- Keeps falling dirt off the screw and guides of a slide module while the carriage runs beneath it.
- Datum: y from the centre line, z from the machine plate.
- It spans the 1,085 mm between two end plates. The carriage's arms pass out on both sides, so nothing can hold it in between.
- End plates offer a fixing at y ±40, z 63. The near plate is pushed on last, along the travel.
- Beneath it: carriage hump to z 65.5 within y ±30.5, with screw heads to z 67 at y ±17; motor and its mount to z 66 within y ±32; supports to z 62 within y ±35.
- Low-friction pads on the carriage, tops at z 56.5, centred on y ±40, may carry it if it is pressed down.
- The carriage's wings rise at y ±55.5; the tool passes at z 75.
- People lean on it by hand. Dry indoor air.
- Yearly need: 600.

A long, constant shape held only at its ends suits an extrusion in 6063-T6. It is sawn to 1,084.6 mm, which leaves 0.4 mm of play between the plates.

The skin is a 2 mm arch with its crown at z 72, 3 mm under the tool. It is 107 mm wide, so each edge runs 2 mm inside the wings.

Two ribs, 8 mm wide, stiffen the span and hold the screw ports at y ±40. They end at z 58, 1.5 mm above the pads, so a hand over the carriage presses rib onto pad before any metal rubs. Each port opens downward through a 1.8 mm slit, which saves the die a closed hollow.

At the near end the ports are opened to 4.1 mm, 8 mm deep, for pins, because that plate arrives by sliding on. At the other end they are tapped M4, 11 mm deep.

The model, in OpenSCAD:

```openscad
// Cover.

$fn = 96;
eps = 0.01;

BASE_L = 1085;
END_THREAD = 11;
COVER_W = 107;
CROWN_Z = 72;
COVER_T = 2;
COVER_PLAY = 0.4;
ARCH_Y = 37.2;
ARCH_Z = 69.5;
ARCH_STEP = 0.5;
EAVE_SLOPE = 13;
EAVE_R = 1;
EAVE_T = 1.3;
// screw ports
PORT_Y = 40;
PORT_Z = 63;
PORT_D = 3.3;
PORT_MOUTH = 1.8;
// ribs round the ports, which ride on the carriage's glides when the cover is pressed down
RIB_W = 8;
RIB_Z = 58;
RIB_R = 1;
PIN_HOLE_D = 4.1;
PIN_HOLE_L = 8;
COVER_L = BASE_L - COVER_PLAY;
EAVE_Y = COVER_W / 2;
EAVE_Z = ARCH_Z - ARCH_STEP - (EAVE_Y - ARCH_Y - ARCH_STEP) * tan(EAVE_SLOPE);

PORTS = [[PORT_Y, PORT_Z], [-PORT_Y, PORT_Z]];

function arc(centre, r, from, to, steps = 24) =
    [for (i = [0 : steps])
        let (a = from + (to - from) * i / steps)
        centre + r * [cos(a), sin(a)]];

function mirrored(half) = [for (i = [len(half) - 1 : -1 : 0]) [-half[i].x, half[i].y]];

// Radius of an arch that rises by rise over half its span.
function arch_r(half_span, rise) = (half_span * half_span + rise * rise) / (2 * rise);

module cover_section() {
    inner_y = PORT_Y - RIB_W / 2;
    outer_y = PORT_Y + RIB_W / 2;
    root_z = ARCH_Z - COVER_T;
    top_r = arch_r(ARCH_Y, CROWN_Z - ARCH_Z);
    under_r = arch_r(inner_y, CROWN_Z - COVER_T - root_z);
    eave_centre = [EAVE_Y - EAVE_R,
                   EAVE_Z + EAVE_R * tan(EAVE_SLOPE) - EAVE_R / cos(EAVE_SLOPE)];

    // from the crown out to the eave, round the rib and back under the arch
    half = concat(
        arc([0, CROWN_Z - top_r], top_r, 90, 90 - asin(ARCH_Y / top_r)),
        [[ARCH_Y + ARCH_STEP, ARCH_Z - ARCH_STEP]],
        arc(eave_centre, EAVE_R, 90 - EAVE_SLOPE, 0),
        [[EAVE_Y, EAVE_Z - EAVE_T], [outer_y, root_z - COVER_T]],
        arc([outer_y - RIB_R, RIB_Z + RIB_R], RIB_R, 0, -90),
        arc([inner_y + RIB_R, RIB_Z + RIB_R], RIB_R, -90, -180),
        arc([0, CROWN_Z - COVER_T - under_r], under_r, 90 - asin(inner_y / under_r), 90)
    );

    difference() {
        polygon(concat(half, mirrored(half)));
        for (port = PORTS)
            translate(port) {
                circle(d = PORT_D);
                translate([-PORT_MOUTH / 2, -RIB_W])
                    square([PORT_MOUTH, RIB_W]);
            }
    }
}

module cover() {
    rotate([90, 0, 90])
        difference() {
            linear_extrude(COVER_L)
                cover_section();
            for (port = PORTS)
                translate(port) {
                    // for the pins
                    translate([0, 0, -eps])
                        cylinder(d = PIN_HOLE_D, h = PIN_HOLE_L + eps);
                    // M4
                    translate([0, 0, COVER_L - END_THREAD])
                        cylinder(d = 4, h = END_THREAD + eps);
                }
        }
}

cover();
```
